Inside the dry, clear dome of an underwater drone, a micro servo tilts the pilot's camera 90 degrees up and down; this part joins the two. The servo's horn is 1.5 mm thick: a 7.2 mm disc on the tilt axis with an arm 5 mm wide that reaches 14 mm from it, and an M2 screw in the middle. The lens must look square to the tilt axis and cross it 5 mm beyond the horn's outer face, which is also the centre of the dome, 45 mm in inside radius. The camera is a 25 mm square board of 9 g with holes on a 20 mm square for 2.2 mm tapping screws. Its lens, 14 mm across the rim, ends 17 mm ahead of the board's back, and a plug 14 x 3 mm stands 2 mm out behind, 6 mm off centre on the side away from the servo. The servo can stall at 0.18 N m. Twenty are built a year.

The load is tiny, so shape and keying decide. Printed PA12 makes arm, plate and posts in one piece, and needs no tool for twenty a year.

An arm 12 mm wide lies over the horn. Its underside has a pocket in the horn's shape with 0.3 mm of play, so torque passes through the form and the M2 screw only holds the arm down. At stall the horn presses with 0.18 / 0.0115 = 16 N where its round tip begins, 11.5 mm from the axis.

At the arm's other end stands a plate 26 mm square and 3 mm thick, square to the lens. Four posts of 2.5 mm lift the board clear of the plug behind it, and a 14 x 5 mm slot lets the lead out.

The board's back is 21.5 mm from the tilt axis. The lens then ends at 38.5 mm, and its rim passes the dome with nearly 6 mm to spare at every angle.

The part in CadQuery (millimetres):

```python
"""Tilt bracket. It turns about z, which points away from the servo; z = 0 lies 15 below the horn's outer face. The camera looks along x, at z = SERVO_X."""

import cadquery as cq

PILOT = {2.2: 1.7, 2.5: 1.9, 2.9: 2.3, 4.2: 3.3}  # holes for tapping screws
PRINT_PLAY = 0.3  # a side, between a printed face and a true one; two printed faces get half as much again
SERVO_X = 20
HORN_TOP = 15
HORN_T = 1.5
HORN_L = 14
HORN_W = 5
TILT_PLATE, TILT_T, TILT_POST = 16, 3, 2.5
EYE_SIZE, EYE_HOLES = 25, 20  # pilot camera's board


def horn_shape(play):
    reach = HORN_L - HORN_W / 2
    width = HORN_W + 2 * play
    plane = cq.Workplane("XY", origin=(0, 0, HORN_TOP - HORN_T))
    arm = plane.center(-reach / 2, 0).slot2D(reach + width, width).extrude(HORN_T)
    return plane.circle(3.6 + play).extrude(HORN_T).union(arm)


TILT_FACE = TILT_PLATE + TILT_T + TILT_POST  # the pilot camera's board, from the tilt axis

bracket = (
    cq.Workplane("XY", origin=(-HORN_L - 2, 0, HORN_TOP - HORN_T))
    .box(HORN_L + 2 + TILT_PLATE + 1, 12, HORN_T + TILT_T, centered=(False, True, False))
    .edges("|Z and <X")
    .fillet(5)
    .cut(horn_shape(PRINT_PLAY))  # keyed on the horn
    .cut(cq.Workplane("XY").circle(2.3 / 2).extrude(HORN_TOP + 2 * TILT_T))
)

plate = (
    cq.Workplane("YZ", origin=(TILT_PLATE, 0, SERVO_X))
    .rect(EYE_SIZE + 1, EYE_SIZE + 1)
    .extrude(TILT_T)
    .edges("|X")
    .fillet(3)
    .cut(cq.Workplane("YZ", origin=(TILT_PLATE, 0, SERVO_X + 6)).slot2D(14, 5).extrude(TILT_T))  # plug
)

posts = (
    cq.Workplane("YZ", origin=(TILT_PLATE + TILT_T, 0, SERVO_X))
    .rarray(EYE_HOLES, EYE_HOLES, 2, 2)
    .circle(2.4)
    .extrude(TILT_POST)
)

screws = (
    cq.Workplane("YZ", origin=(TILT_PLATE, 0, SERVO_X))
    .rarray(EYE_HOLES, EYE_HOLES, 2, 2)
    .circle(PILOT[2.2] / 2)
    .extrude(TILT_FACE - TILT_PLATE)
)

result = bracket.union(plate).union(posts).cut(screws)
```
